We need a platform for the electronics of a classroom kit, 5,000 a year, and pupils should be able to see the battery under it. Take the middle of the platform as datum, x to the right and y to the rear. It rests on four M4 standoffs at x ±40, y ±24. A 72 by 35 mm controller sits on top on three M2 screws at (33, -15), (33, 6) and (-33, 4.5). A 36 g battery, a lithium pouch of 51.5 by 34 by 10 mm, hangs 3 mm below from a 40 by 16 mm adhesive hook-and-loop pad at (2, 0), with its own middle at (2, -4). Posts begin 33 mm behind the datum. Teachers also want to bolt on their own parts, which use M4 screws on an 8 mm grid. A finger may press on the middle with 20 N.

The controller covers the middle, so pupils look at the battery at an angle, past the controller's edges. That calls for a clear sheet. Flat acrylic, laser cut, needs no tooling.

The standoffs fix an 80 by 48 mm pattern. Adding 4 mm all round gives 88 by 56 mm, and the rear edge stays 5 mm clear of the posts. Along all four edges I put 4.2 mm holes at 8 mm pitch, 32 in all. The corner ones take the standoffs and the rest are free for added parts. In the front row, though, a long screw at x -24 to 24 passes the soft pouch of a battery at (2, -4) by only 24 - 2 - 21 = 1 mm, and a pad placed by hand can be further out than that, so the screw could damage the cell. I've therefore asked the battery's designer to move it 4 mm to the rear on its pad, to (2, 0), which leaves 24 - 2 - 17 = 5 mm at front and rear. The seven holes there are drawn for that place, and teachers can't be relied on to leave them empty, so no platform is to be made until the battery has moved. The middle stays unpierced for the pad. Three 2.2 mm holes hold the controller.

Thickness is 2 mm. With 20 N in the middle of the 80 mm span, the moment is 400 N·mm. The section there, less two holes, is 47.6 mm wide, so its modulus is 47.6 × 2²/6 = 32 mm³ and the stress about 13 MPa, which acrylic bears. It bends by about 2 mm. The M4 screws must be only finger tight, as the sheet can crack.

The model, in FreeCAD:

```python
"""Deck."""

import FreeCAD as App
import Part
from FreeCAD import Vector

GRID = 8
PITCH = 2 * GRID
HOLE = 4.2  # passes an M4 screw
M2_HOLE = 2.2
END = 10  # from the end of the rails that carry the standoffs to their first hole
RAIL_HOLES = 6
DECK_HOLES = (11, 7)
DECK_T, DECK_R = 2, 2
CONTROLLER_SCREWS = [(33, -14.5), (33, 6.5), (-33, 5)]
RAIL_Y = [END + k * PITCH for k in range(RAIL_HOLES)]
DECK_ROWS = (RAIL_Y[0], RAIL_Y[3])
DECK_Y = sum(DECK_ROWS) / 2
CONTROLLER_Y = DECK_Y - 0.5

across, deep = DECK_HOLES
length, width = across * GRID, deep * GRID
deck = Part.makeBox(length, width, DECK_T, Vector(-length / 2, -width / 2, 0))
corners = [e for e in deck.Edges if abs(e.CenterOfMass.z - DECK_T / 2) < 1e-6]
deck = deck.makeFillet(DECK_R, corners)

holes = []
for i in range(across):
    for j in range(deep):
        if i in (0, across - 1) or j in (0, deep - 1):
            x = (i - (across - 1) / 2) * GRID
            y = (j - (deep - 1) / 2) * GRID
            holes.append(Part.makeCylinder(HOLE / 2, DECK_T, Vector(x, y, 0)))
for x, y in CONTROLLER_SCREWS:
    holes.append(Part.makeCylinder(M2_HOLE / 2, DECK_T, Vector(x, y + CONTROLLER_Y - DECK_Y, 0)))
deck = deck.cut(holes)

result = deck
Part.show(result)
```
